Two of these carry the tilting head of an antenna tracker, one on each side, so 600 a year; one shape should serve both sides. Datum: the tilt axis and the outer face of the disc that you bolt to.

That disc is 19 mm across, with a 7.96 mm boss standing 1 mm proud and four M2 threads on a 14 mm circle, at 45 degrees to the line forward. A cross plate joins the two sides. It is 4 mm thick and 20 high, its front face lies 30 mm ahead of the axis, and its end reaches 0.5 mm outboard of the disc's face. The end has two M2 threads, 4.8 deep, 28 ahead and 6.5 above and below the axis.

One side alone takes the servo's peak of 1.5 N m. A printed bracket is bolted flat to the plate's front face and covers the front ends of both sides, so nothing may stand ahead of that face. Behind it the bracket passes above, no lower than 12 mm over the axis. Outdoor use, dry.

The driven side turns the whole head, so the joints matter more than the plate. An 8 mm hole on the disc's boss centres the cheek, and the four screws share the torque: 1.5 / (4 x 0.007) = 54 N each.

At the front a 0.5 mm rebate takes the cross plate's end. Its shoulder squares the yoke and relieves the two small screws. Their heads sink 1 mm into notches outside, which leaves 1 mm of metal under them and 4 mm of thread in the plate.

The cheek is 2.5 mm thick and 20 high, 2 mm clear of the bracket above. Even through the two long slots and the 4 mm hole, 1.5 N m gives about 18 MPa, far below the yield of 6061-T6. Four short slots lie between the hub screws.

It is milled almost wholly from one side on a carrier. The second set-up faces that off and cuts the rebate. The shape is symmetrical about its length, so it fits left and right.

The part in build123d (millimetres):

```python
"""Yoke cheek."""

import math
from build123d import *

CLEAR = {1.6: 1.8, 2: 2.2, 2.5: 2.7, 3: 3.4, 6.35: 6.8}
edge_break = 0.3
horn_boss_d = 8
hub_screw_r = 7
hub_slot = (3, 2)
hub_slot_r = 6.8
hub_screws = [(hub_screw_r * math.cos(math.radians(a)), hub_screw_r * math.sin(math.radians(a))) for a in range(45, 360, 90)]
cheek_thickness = 2.5
cheek_r = 10
yoke_length = 30
cheek_corner = 1.2
cheek_slot, cheek_slot_at, cheek_hole_d, cheek_hole_x = (15, 4), (17, 6.2), 4, 22.5
cross_thickness = 4
cross_screw_y = 6.5
cross_notch = (4.4, 1)
cross_rebate = 0.5
UP = (Align.CENTER, Align.CENTER, Align.MIN)


def block(x, y, z, mode=Mode.ADD):
    with Locations((min(x), min(y), min(z))):
        Box(abs(x[1] - x[0]), abs(y[1] - y[0]), abs(z[1] - z[0]), align=Align.MIN, mode=mode)


def rod(at, d, length, way=(0, 0, 1), mode=Mode.ADD):
    with Locations(Plane(at, z_dir=way)):
        Cylinder(d / 2, length, align=UP, mode=mode)


def drill(points, d, depth, way=(0, 0, -1), point=False):
    for at in points:
        rod(at, d, depth, way, Mode.SUBTRACT)
        if point:
            with Locations(Plane(at, z_dir=way).offset(depth)):
                Cone(d / 2, 0, 0.18 * d, align=UP, mode=Mode.SUBTRACT)


def span(x, y, corner=0, mode=Mode.ADD):
    """A rectangle between two x and two y, in the sketch that is being drawn."""
    with Locations((sum(x) / 2, sum(y) / 2)):
        if corner:
            RectangleRounded(abs(x[1] - x[0]), abs(y[1] - y[0]), corner, mode=mode)
        else:
            Rectangle(abs(x[1] - x[0]), abs(y[1] - y[0]), mode=mode)


def raise_(sketch, z0, z1, mode=Mode.ADD, plane=Plane.XY):
    extrude(plane.offset(z0) * sketch, amount=z1 - z0, dir=plane.z_dir, mode=mode)


def at_z(points, z):
    return [(x, y, z) for x, y in points]


def rim_at(part, z):
    return part.edges().filter_by_position(Axis.Z, z - 0.01, z + 0.01).filter_by(lambda e: e.bounding_box().size.Z < 0.01)


def cheek_outline():
    with BuildSketch() as outline:
        Circle(cheek_r)
        span((0, yoke_length), (-cheek_r, cheek_r))
        chamfer(outline.vertices().group_by(Axis.X)[-1], cheek_corner)
    return outline.sketch


def cheek_slots():
    with BuildSketch() as slots:
        with Locations(cheek_slot_at, (cheek_slot_at[0], -cheek_slot_at[1])):
            SlotOverall(*cheek_slot)
    return slots.sketch


def hub_slot_outline():
    with BuildSketch() as slot:
        with Locations((hub_slot_r, 0)):
            SlotOverall(*hub_slot)
    return slot.sketch


cross_screws = [(yoke_length - cross_thickness / 2, side * cross_screw_y) for side in (-1, 1)]


def cheek_notches():
    with BuildSketch() as notches:
        with Locations(*[(x + 3, y) for x, y in cross_screws]):
            SlotCenterToCenter(6, cross_notch[0])
    return notches.sketch


top = cheek_thickness
with BuildPart() as cheek:
    raise_(cheek_outline() - cheek_slots(), 0, top)
    drill([(0, 0, top)], horn_boss_d, top)
    chamfer(rim_at(cheek, top), edge_break)
    with BuildSketch():
        with PolarLocations(0, 4):
            add(hub_slot_outline())
    extrude(amount=top, mode=Mode.SUBTRACT)
    raise_(cheek_notches(), top - cross_notch[1], top, Mode.SUBTRACT)
    block((yoke_length - cross_thickness, yoke_length), (-cheek_r, cheek_r), (0, cross_rebate), Mode.SUBTRACT)  # the cross plate seats on its shoulder
    drill(at_z(hub_screws + cross_screws, top), CLEAR[2], top)
    drill([(cheek_hole_x, 0, top)], cheek_hole_d, top)

result = cheek.part
```
